Inside a mains instrument, wires at line voltage must be kept apart from signal wires behind the rear panel. The same part braces that panel against plug forces of up to 80 N, in and out, and bonds it to the earthed floor.

Datum: x from the case's centreline, y from its rear edge, z from its underside.

- Rear panel: inner face at y 7, M4 studs at x 59, z 16 and 37.
- Floor: top at z 2, M4 studs at x 59, y 34 and 52. Allow 0.5 mm of scatter on all four studs.
- Signal connectors end at x 44; mains parts on the panel begin at x 53 above z 47, and at x 74 below it.
- A transformer's rear face is at y 60, from x 50 to the right.
- The cover's inside is at z 68.
- The mains wires are to be tied to the part near y 48, z 34.

Quantity: 300 a year.

One laser-cut blank of 2 mm aluminium 5052-H32 with two bends gives a wall and two flanges, one on the panel and one on the floor. It stays bare, because it carries the earth bond.

The wall stands at x 45 to 47, between the signal and mains parts. It ends at y 59, just short of the transformer, and at z 64, 4 mm under the cover.

Plug force reaches the wall through the panel flange, which is 37 mm high. If it took all 80 N, the 13 mm from stud to wall would give 80 × 13 / (37 × 2² / 6) = 42 MPa, which is low for this alloy.

Both flanges stop 6 mm from the common corner, so the two bends don't run into each other. Inner bend radii are 2 mm, one thickness. The stud holes are 5 mm for the scatter. Two slots of 2.5 x 5 mm, 8 mm apart, take the cable tie.

CAD program (FreeCAD, mm):

```python
"""Partition. Origin where the planes of its wall, the rear panel and the floor meet."""

import math

import FreeCAD as App
import Part
from FreeCAD import Vector

SHEET = 2
PANEL = 3
RECESS = 4
M4_LOOSE = 5
PARTITION_X, PARTITION_L, PARTITION_H, FLANGE_W, FLANGE_H = 45, 52, 62, 23, 43
TIE_AT, TIE_SLOT, TIE_PITCH = (48, 34), (2.5, 5), 8
PANEL_STUDS, FOOT_STUDS = [(59, 16), (59, 37)], [(59, 34), (59, 52)]

bend = 2 * SHEET
outer = bend - bend * math.sqrt(0.5)
inner = bend - SHEET * math.sqrt(0.5)
flange = Part.Face(Part.Wire([
    Part.Arc(Vector(0, bend, 0), Vector(outer, outer, 0), Vector(bend, 0, 0)).toShape(),
    Part.makePolygon([
        Vector(bend, 0, 0),
        Vector(FLANGE_W, 0, 0),
        Vector(FLANGE_W, SHEET, 0),
        Vector(bend, SHEET, 0),
    ]).Edges[0],
    Part.makeLine(Vector(FLANGE_W, 0, 0), Vector(FLANGE_W, SHEET, 0)),
    Part.makeLine(Vector(FLANGE_W, SHEET, 0), Vector(bend, SHEET, 0)),
    Part.Arc(Vector(bend, SHEET, 0), Vector(inner, inner, 0), Vector(SHEET, bend, 0)).toShape(),
    Part.makeLine(Vector(SHEET, bend, 0), Vector(0, bend, 0)),
]))

partition = Part.makeBox(SHEET, PARTITION_L - bend, PARTITION_H - bend, Vector(0, bend, bend))
for placement, length in (
    (App.Placement(Vector(0, 0, bend + SHEET), App.Rotation()), FLANGE_H),
    (App.Placement(Vector(0, PARTITION_L, 0), App.Rotation(Vector(1, 0, 0), 90)), PARTITION_L),
):
    side = flange.extrude(Vector(0, 0, length - bend - SHEET))
    partition = partition.fuse(side.transformed(placement.toMatrix()))
partition = partition.removeSplitter()

origin = Vector(-PARTITION_X, -RECESS - PANEL, -SHEET)
cuts = []
for x, y in FOOT_STUDS:
    cuts.append(Part.makeCylinder(M4_LOOSE / 2, PARTITION_H, origin + Vector(x, y, 0), Vector(0, 0, 1)))
for x, z in PANEL_STUDS:
    cuts.append(Part.makeCylinder(M4_LOOSE / 2, PARTITION_L, origin + Vector(x, 0, z), Vector(0, 1, 0)))
for dy in (-TIE_PITCH / 2, TIE_PITCH / 2):
    centre = origin + Vector(PARTITION_X, TIE_AT[0] + dy, TIE_AT[1])
    corner = centre - Vector(bend / 2, TIE_SLOT[0] / 2, TIE_SLOT[1] / 2)
    cuts.append(Part.makeBox(bend, *TIE_SLOT, corner))

result = partition.cut(cuts)
Part.show(result)
```
